- Closes the top of a robot car's lithium-ion pack for good; 500 packs a year.
- Datum: centre of the case's rim, y forward, z up, mm.
- Case of PC-ABS: rim 73 wide and 80 long outside, corners 4, wall 2. Two slots for the car's contact blades, 4 wide at x ±4, cut its front wall from the rim down.
- Cells rise to z 26.5, end at y 19 and reach x ±33. A protection board ahead of them ends at y 20.
- A charging socket with an M8 thread goes in from above, with a 10 mm nut inside. It reaches 13 below its flange, and the charger plugs in from above.
- One finger pulls the pack out rearward, from its rear face and close above the rim. Allow 50 N.
- The pack is handled by students and must not feed a fire.

Lithium cells call for a flame-retardant plastic, and the case is PC-ABS, so I mould the lid in the V0 grade, which welds to it.

It is a plain box with 2 mm walls, 1° of draft and 29.5 mm of height, which leaves 1 mm over the cells. The lips described below run up to the roof, so that the core draws out. Over 64 mm of their length they make the long walls about 3 mm thick, with 0.6° of draft inside, and leave 0.2 mm at each end of the cells. The socket's 8.2 mm hole is at y 28.5, ahead of cells and board, because 13 mm of socket would not fit above them.

For the ultrasonic weld a ridge runs round the rim on the middle of the wall, 0.7 mm wide and 0.4 mm high. It melts first and closes the seam, except over the two blade slots, which stay open. Lips inside the two long walls reach 1.5 mm into the case and keep the lid from shifting sideways meanwhile. They leave it free lengthways, so the welding nest must hold the front and rear faces of lid and case in line.

A loop on the rear face takes the finger, with an opening 30 mm wide and 20.5 mm deep. Its bar is about 2.4 mm thick and 8 mm high. Held at both ends, 50 N gives 50 × 30 / 8 = 188 N mm and about 25 MPa. The loop starts at the rim, so it moulds without a slide.

The model, in CadQuery:

```python
"""Battery lid. The upper shell of the pack, with the charging socket's hole and a ridge on its rim that melts in the weld.
A finger draws the pack by its loop. The origin lies 92 below the centre of the case's rim, which is at SEAM_Z."""

import cadquery as cq

PACK_W = 73
PACK_L = 80
PACK_WALL = 2
SEAM_Z = 92
PACK_TOP = 121.5
RIDGE_H = 0.4
LOOP_W, LOOP_L, LOOP_H, LOOP_WALL, CHARGE_AT = 35, 23, 8, 2.5, (20, 28.5)


def rounded_block(plane, width, length, radius, height, taper):
    """A block with rounded corners, drafted from its base on the plane."""
    base = cq.Sketch().rect(width, length).vertices().fillet(radius)
    return cq.Workplane(plane).placeSketch(base).extrude(height, taper=taper)


def level(z, y=0):
    return cq.Plane(origin=(0, y, z), xDir=(1, 0, 0), normal=(0, 0, 1))


def pack_room(z, wall):
    """The outside (wall 0) or the inside of the pack, from its seam to the height z."""
    return rounded_block(level(SEAM_Z), PACK_W - 2 * wall, PACK_L - 2 * wall, 4 - wall, z - SEAM_Z, 1)


def lid_lip():
    """Locates the lid sideways, between the case's long walls, for the weld."""
    wall, tip, root = PACK_W / 2 - PACK_WALL, SEAM_Z - 1.5, PACK_TOP - PACK_WALL + 0.5
    return (
        cq.Workplane("XZ")
        .polyline([(wall - 1, tip), (wall - 0.3, tip), (wall - 0.1, SEAM_Z), (wall + 0.5, SEAM_Z), (wall + 0.5, root), (wall - 1.3, root)])
        .close()
        .extrude(PACK_L / 2 - 8, both=True)
        .mirror("YZ", union=True)
    )


loop_plane = level(SEAM_Z, -PACK_L / 2)
loop = rounded_block(loop_plane, LOOP_W, 2 * LOOP_L, 10, LOOP_H, 1).cut(
    rounded_block(loop_plane, LOOP_W - 2 * LOOP_WALL, 2 * (LOOP_L - LOOP_WALL), 10 - LOOP_WALL, LOOP_H, -1)
)

ridge_plane = cq.Plane(origin=(0, 0, SEAM_Z), xDir=(1, 0, 0), normal=(0, 0, -1))
ridge = rounded_block(ridge_plane, PACK_W - PACK_WALL + 0.7, PACK_L - PACK_WALL + 0.7, 3.35, RIDGE_H, 30).cut(
    rounded_block(ridge_plane, PACK_W - PACK_WALL - 0.7, PACK_L - PACK_WALL - 0.7, 2.65, RIDGE_H, -30)
)

lid = (
    pack_room(PACK_TOP, 0)
    .faces(">Z")
    .edges()
    .fillet(2.5)
    .union(loop)
    .cut(pack_room(PACK_TOP - PACK_WALL, PACK_WALL))
    .faces(">Z")
    .workplane(origin=(*CHARGE_AT, PACK_TOP))
    .hole(8.2, PACK_WALL)
    .union(lid_lip())
    .union(ridge)
)

result = lid
```
